Please design the piece that clamps a hub motor's fixed axle into its aluminium block. Measure from the axle's centre line, with x along the robot and z up.

The axle is 17 mm across with flats at z = ±7.5, each 8 mm wide. It lies in a seat in the roof of a notch. The roof is at z = −7, so the lower flat stands 0.5 mm proud of it. The notch is 50 mm wide in x, open below, and the block is 30 mm thick along the axle. Two M6 threads go up into the roof at x = ±15.5; the screws are tightened to 6 N m, about 5 kN each.

The motor's peak torque is 15 N m and must not turn the axle. To change a wheel, the piece has to drop straight down through a slot 50 mm wide. It hangs near a wet floor. Quantity: 2,000 a year.

A flat bar across the notch does the job, so it is cut by laser from plate, tumbled and zinc-plated.

The thickness follows from the screws. Each pulls 5 kN at 15.5 mm, and the flat bears over 8 mm, so the middle bends with 5,000 × (15.5 − 2) = 67.5 N m. At 30 × 8 mm the section has 320 mm³ and sees 211 MPa, well under the 355 of S355. A 6 mm plate would see 375 MPa and yield.

The 10 kN on a flat reaching 4 mm to each side of centre resists at least 40 N m, against 15. The plate is 48 mm long, which leaves 1 mm at each end in notch and slot, and as wide as the block. Two 6.6 mm holes, 31 mm apart, pass the screws. Corners have a 3 mm radius.

CAD program (build123d, mm):

```python
"""Axle cap. z = 0 is its underside, 15.5 below the axle's centre line."""

from build123d import *

FAR = 1500
SIDES = (1, -1)  # front, rear
CLEAR = {3: 3.4, 4: 4.5, 5: 5.5, 6: 6.6}  # ISO 273 medium
BLOCK_W = 30
CAP_L, CAP_T, CAP_PITCH = 48, 8, 31  # its screws are tightened to 6 N m


def holes(spots, d):
    """Through holes along z in the part being built."""
    with Locations(*spots):
        Cylinder(d / 2, 2 * FAR, mode=Mode.SUBTRACT)


with BuildPart() as cap:
    with BuildSketch():
        RectangleRounded(CAP_L, BLOCK_W, 3)
    extrude(amount=CAP_T)
    holes([(k * CAP_PITCH / 2, 0) for k in SIDES], CLEAR[6])

result = cap.part
```
